- Carries the upper forming roller of a handheld sheet metal bender, guides its sliding fence and shows the flange height.
- Datum: the front tip, on the axis.
- Roller: bearing 6002 (15 × 32 × 9 mm, corners 0.4 mm), from 0 to 9 mm. It must stay put under 250 N upward or rearward.
- Slider: 15.04 mm bore, 16 mm long. Its front face travels from 24.9 to 230.5 mm. A 6 mm brass pad clamps the rod from above with 1,250 N.
- Scale: 1/4 to 8 inches in 1/16 inch steps, read from the left at the slider's rear face, which stands at 39 mm plus the flange height.
- End block: 15 mm bore, from 246.5 to 256.5 mm. An M5 cone-point screw enters from the left at 251.5 mm.
- Used in rain; 3,000 a year.

Bending sets the material. With the slider fully back, 250 × 230.5/331 = 174 MPa, so I use 420 stainless bar, sold tempered with 600 MPa yield. It is bought ground to 15 mm h6, which fits the bearing and the slider alike, so only the ends are turned.

A DIN 471 circlip behind the bearing takes the rearward load. Its groove is 14.3 mm across and 1.1 mm wide, ending 10 mm from the tip. Three punch marks in the tip swell the rim by 0.15 mm into the bearing's corner and keep it from coming off forward.

The scale is milled 0.2 mm deep on the left side, clear of the pad and near the neutral axis. Tick arcs of 44, 34, 22 and 14° tell inches, quarters, eighths and sixteenths apart. A 90° spot at 251.5 mm takes the screw's point, and so fixes the rod's depth and turns the scale to the user. The tail has a 0.5 mm chamfer to enter the bores.

CAD program (FreeCAD, mm):

```python
"""Upper rod."""

import math
import FreeCAD as App
import Part
from FreeCAD import Vector

SET_SCREW = (5, 8, 2.5)  # five turns of it lie in the end block's wall
CLIP_T = 1
NARROW = (15, 32, 9)  # 6002-ZZ
RING_EDGE = 0.4
ROD_D = 15  # bar as sold, ground h6: the seat of bearing 6002, whose inner ring stands still
ROD_L, TAIL_EDGE = 256.5, 0.5
CLIP_GROOVE_D, CLIP_GROOVE_W, CLIP_GROOVE_END = 14.3, 1.1, NARROW[2] + CLIP_T  # DIN 471
PUNCH_D, PUNCH_INSET, PUNCH_TURNS = 1.6, 1.3, (90, 210, 330)
LUG_H, LUG_W = 0.15, 2  # what a punch mark swells the tip's rim by
GUIDE_X = 8
GUIDE_D = 18
SLIDER_X = 30
SLIDER_L = 16
SLIDER_REAR = SLIDER_X + SLIDER_L / 2
INCH = 25.4
SCALE_ZERO = SLIDER_REAR - (GUIDE_X - GUIDE_D / 2)
TICK_PITCH, TICK_DEPTH = INCH / 16, 0.2
FIRST_TICK, LAST_TICK = 4, 128
TICK_ARCS = {16: 44, 4: 34, 2: 22, 1: 14}  # every n-th tick: degrees round the rod
BLOCK_T = 10
BLOCK_X = ROD_L - BLOCK_T
SET_SCREW_X = BLOCK_X + BLOCK_T / 2
ORIGIN, X_AXIS = Vector(0, 0, 0), Vector(1, 0, 0)


def revolved(points, start=0, arc=360):
    """A profile of (x, y) points, revolved about the x axis from the angle start."""
    corners = [Vector(x, y, 0) for x, y in points]
    profile = Part.Face(Part.makePolygon(corners + corners[:1]))
    profile.rotate(ORIGIN, X_AXIS, start)
    return profile.revolve(ORIGIN, X_AXIS, arc)


def staked_rod(seat_d, staked):
    """A rod along x with a bearing seat at its tip. Three punch marks swell the rim into the inner ring's corner."""
    seat = seat_d / 2
    rod = revolved([
        (0, 0),
        (0, seat),
        (CLIP_GROOVE_END - CLIP_GROOVE_W, seat),
        (CLIP_GROOVE_END - CLIP_GROOVE_W, CLIP_GROOVE_D / 2),
        (CLIP_GROOVE_END, CLIP_GROOVE_D / 2),
        (CLIP_GROOVE_END, ROD_D / 2),
        (ROD_L - TAIL_EDGE, ROD_D / 2),
        (ROD_L, ROD_D / 2 - TAIL_EDGE),
        (ROD_L, 0),
    ])
    # the set screw's pit is SET_SCREW[0] / 2 deep; its cone starts as far outside the rod
    pits = [Part.makeCone(SET_SCREW[0], 0, SET_SCREW[0],
                          Vector(SET_SCREW_X, -ROD_D / 2 - SET_SCREW[0] / 2, 0), Vector(0, 1, 0))]
    if staked:
        arc = math.degrees(LUG_W / seat)
        lug = [(0, seat - LUG_H), (RING_EDGE + LUG_H, seat - LUG_H), (RING_EDGE - LUG_H, seat + LUG_H), (0, seat + LUG_H)]
        rod = rod.fuse([revolved(lug, turn - arc / 2, arc) for turn in PUNCH_TURNS]).removeSplitter()
        for turn in PUNCH_TURNS:
            centre = App.Rotation(X_AXIS, turn).multVec(Vector(0, seat - PUNCH_INSET, 0))
            pits.append(Part.makeCone(PUNCH_D / 2, 0, PUNCH_D / 2, centre, X_AXIS))
    return rod.cut(pits)


def tick_arc(n):
    return next(arc for every, arc in TICK_ARCS.items() if n % every == 0)


staked = True

ticks = []
for n in range(FIRST_TICK, LAST_TICK + 1):
    x = SCALE_ZERO + n * TICK_PITCH
    # a 90 degree notch that opens outside the rod
    notch = [
        (x, -ROD_D / 2 + TICK_DEPTH),
        (x - 2 * TICK_DEPTH, -ROD_D / 2 - TICK_DEPTH),
        (x + 2 * TICK_DEPTH, -ROD_D / 2 - TICK_DEPTH),
    ]
    ticks.append(revolved(notch, -tick_arc(n) / 2, tick_arc(n)))

result = staked_rod(NARROW[0], staked).cut(ticks)
Part.show(result)
```
